Behind a floor scrubber trails a drying bar that must swing 30° each way. You design the body that swings. Origin on the swing axis, y to the rear, heights from the floor.

- Axis: a fixed upright post, 20 mm, with 79.4 between its shoulder (z = 157.7) and its end washer. Flanged plastic bushes, 20 × 23, flange 1.5, are in stock.
- Trailing arm: two cheeks, 63 apart inside, pivot on M8 shoulder screws at y = 43, z = 92, one from each side. Bush flanges take 1 mm in each gap.
- A link pivots on the right side at y = 43, z = 130, on the same screw; its thread is 13 long.
- Stops: fixed round pins, 25 mm, at (±59.3, 17.7), reaching down to z = 146.

A snagged bar pulls back with up to 1,250 N at floor level before it breaks away. Dirty water everywhere. 200 a year.

Every interface is a hole or a flat side, so a block sawn from flat bar does the job. 6061 aluminium is light, taps well and, anodised, stands the water.

The block is 60 wide, which leaves 1.5 mm to each cheek for a 1 mm flange and some play. Its flat sides also meet the stop pins at exactly 30°. It is 76 high: with two 1.5 mm flanges that fills 79 of the 79.4 mm on the post. The top, at z = 156, overlaps the stops by 10 mm.

A 23 mm bore takes a bush at each end. With 1,250 N at the floor the lower bush sees 1,250 × 148.5 / 61 = 3.0 kN, or 10 MPa on 20 × 15 mm, which acetal takes for a moment.

Lengthwise it runs from 20 ahead of the axis to 60 behind. This leaves 8.5 mm ahead of the bore and 13 mm behind the M8 holes, which are 20 deep for a 13 mm thread. All holes are made in one jig, so the pivots stay square to the post.

CAD program (CadQuery, mm):

```python
"""Swing head."""

import cadquery as cq

SWING_Y = 72
HINGE_Y = 115
HINGE_Z = 92
LINK_Z = 130  # arm and link are parallel, so the whole bar sinks alike
HEAD_W = 60
HEAD_Y = (-20, 60)
HEAD_Z = (80, 156)
POST_D = 20
PIN_D, PIN_DEPTH = 8, 20

pin_y = HINGE_Y - SWING_Y

# block with the post's bore
head = (
    cq.Workplane("XY", origin=(0, 0, HEAD_Z[0]))
    .moveTo(0, sum(HEAD_Y) / 2)
    .rect(HEAD_W, HEAD_Y[1] - HEAD_Y[0])
    .moveTo(0, 0)
    .circle((POST_D + 3) / 2)
    .extrude(HEAD_Z[1] - HEAD_Z[0])
)

# hinge and link pins on the right, hinge pin alone on the left
head = (
    head.copyWorkplane(cq.Workplane("YZ", origin=(HEAD_W / 2, 0, 0)))
    .pushPoints([(pin_y, HINGE_Z), (pin_y, LINK_Z)])
    .circle(PIN_D / 2)
    .cutBlind(-PIN_DEPTH)
    .copyWorkplane(cq.Workplane("YZ", origin=(-HEAD_W / 2, 0, 0)))
    .pushPoints([(pin_y, HINGE_Z)])
    .circle(PIN_D / 2)
    .cutBlind(PIN_DEPTH)
)

result = head
```
